Small loose parts get lost in a clinic, so the piece that limits a child's ankle hinge must stay captive until its cover is unscrewed.

It stands across a 4 mm gap between an aluminium tray wall, 2.5 mm thick, and an aluminium cover, 3 mm thick. Holes in both can be reamed to your size. A 3 mm aluminium bar swings in the gap and strikes it with a round seat of 2.5 mm radius. A foam pad and the child's shoe lie behind the wall, so nothing may come through it.

The worst load is 22.5 N m on the bar, with the piece 11 mm from the axis. When not in use it waits in a 5.1 mm hole in the fixed stop. A therapist moves it by hand, either way round. 1,600 a year.

22.5 N m at 11 mm is 2.05 kN, shared by two ends. I make a plain stepped pin. The middle is 5 mm across, to fill the bar's seat, and 3.8 mm long, so it drops into the 4 mm gap. The ends are 3.92 mm across, for reamed 4 mm holes. The steps can't pass these holes, so wall and cover trap the pin.

The pin is 9 mm long. Each end goes 2.5 mm deep, flush with the wall's far face to 0.1 mm and short of the cover's. Without its 0.3 mm chamfer an end bears on 3.92 × 2.2 mm, with about 118 MPa, which the aluminium stands.

At the step the pin bends with about 200 MPa. Soft stainless would have little in hand there, and the bar would dent it in time, so I take 420 and harden it after turning. Both ends are alike, so it can't be put in the wrong way round.

The model, in OpenSCAD:

```openscad
// Stop pin.

$fn = 96;

bar_t = 3;
slide_room = 0.5;
gap = bar_t + 2 * slide_room;

// a plain stop pin, whose two ends stand in reamed holes of tray and cover
pin_d = 5;
pin_hole = 4;
pin_end = 2.5;
pin_play = 0.08;

end_r = (pin_hole - pin_play) / 2;
end_chamfer = 0.3;

pin_half = [
    [pin_d / 2, gap / 2 - 0.1],
    [end_r, gap / 2 - 0.1],
    [end_r, gap / 2 + pin_end - end_chamfer],
    [end_r - end_chamfer, gap / 2 + pin_end]
];
profile = [
    for (i = [len(pin_half) - 1 : -1 : 0]) [pin_half[i][0], -pin_half[i][1]],
    for (p = pin_half) p
];

rotate_extrude()
    polygon([
        [0, -gap / 2 - pin_end],
        each profile,
        [0, gap / 2 + pin_end]
    ]);
```
